Two people lift and steer a wet 82 kg robot onto its trolley, and one of them holds its front by this handle. It must take 400 N upward, in gloved hands, and live with salt water and grit. Make 60 a year.

Origin: midway between two clamps on their common cross axis, x to the rear. The clamps have 30 mm bores and grip from y 62 to 77 on each side. An M5 set screw comes straight down into each, at y ±69.5, and should act as a peg against turning. Plastic plugs close the open ends and need room just inside the clamps.

The robot's skirt reaches 108.5 mm ahead of the axis, with its top 111 mm below the axis, and the hand must close in front of it. In place, the handle should slope up 2.5 degrees to the front.

The clamps set a 30 mm tube, which also suits a gloved hand. One tube with four bends in a single plane does it all: its ends turn inward through the clamps, the legs run forward 240 mm apart, and the front bar lies 137 mm ahead. The bar's rear edge is then 13.5 mm beyond the skirt. Gloved fingers need about 50 mm there, and find it above the skirt, whose top is some 100 mm below the bar.

With 200 N on each leg at 137 mm, the 2.5 mm wall sees 27 N m / 1,370 mm³ = 20 MPa. That is low, so any stainless steel is strong enough, and it needs no coating for grit to wear off. Salt water sets the grade: plain 304 pits in it, above all in the crevices under the clamps and plugs, so the tube must be 316L. It is polished.

The bends have a 32 mm centre-line radius, tight for this tube, so they need a mandrel. They leave 30 mm of straight end for the clamp and a 176 mm grip. Each end stands 4 mm out of its clamp for the plug. The 5.2 mm peg holes go through the upper wall only, tilted 2.5 degrees, so that upright pegs give the slope.

CAD program (build123d, mm):

```python
"""Handle. Here x points to the rear, so the front bar lies at x = -137."""

from build123d import *

SIDES = (-1, 1)
UP = (0, 0, 1)
LEFT = (0, -1, 0)
RAIL_IN = 62
RAIL_OUT = 77
RAIL_Y = (RAIL_IN + RAIL_OUT) / 2
GRIP_X = -102
HANDLE_D, HANDLE_WALL, HANDLE_BEND, HANDLE_FRONT, HANDLE_HALF, HANDLE_END, HANDLE_RISE = 30, 2.5, 32, -239, 120, RAIL_IN - 4, 2.5


def level(points, z, x0=0, y0=0):
    return [(x0 + x, y0 + y, z) for x, y in points]


def at(point, way=UP):
    return Plane(origin=point, z_dir=way).location


def drill(places, way, d, depth):
    """Holes from these places on a face that looks this way."""
    with Locations(*[at(p, way) for p in places]):
        Cylinder(d / 2, depth, align=(Align.CENTER, Align.CENTER, Align.MAX), mode=Mode.SUBTRACT)


def handle_holes():
    """The clamps' set screws stand in these as pegs."""
    way = Vector(UP).rotate(Axis.Y, -HANDLE_RISE)
    return [(Vector(0, s * RAIL_Y, 0) + way * HANDLE_D / 2, way) for s in SIDES]


half = [(0, HANDLE_END), (0, HANDLE_HALF), (HANDLE_FRONT - GRIP_X, HANDLE_HALF)]
with BuildPart() as handle:
    with BuildLine() as path:
        FilletPolyline(*level([(x, -y) for x, y in half] + half[::-1], 0), radius=HANDLE_BEND)
    with BuildSketch(Plane((0, -HANDLE_END, 0), z_dir=LEFT)):
        Circle(HANDLE_D / 2)
        Circle(HANDLE_D / 2 - HANDLE_WALL, mode=Mode.SUBTRACT)
    sweep(path=path.line)
    for place, way in handle_holes():
        drill([place], way, 5.2, 2 * HANDLE_WALL)

result = handle.part
```
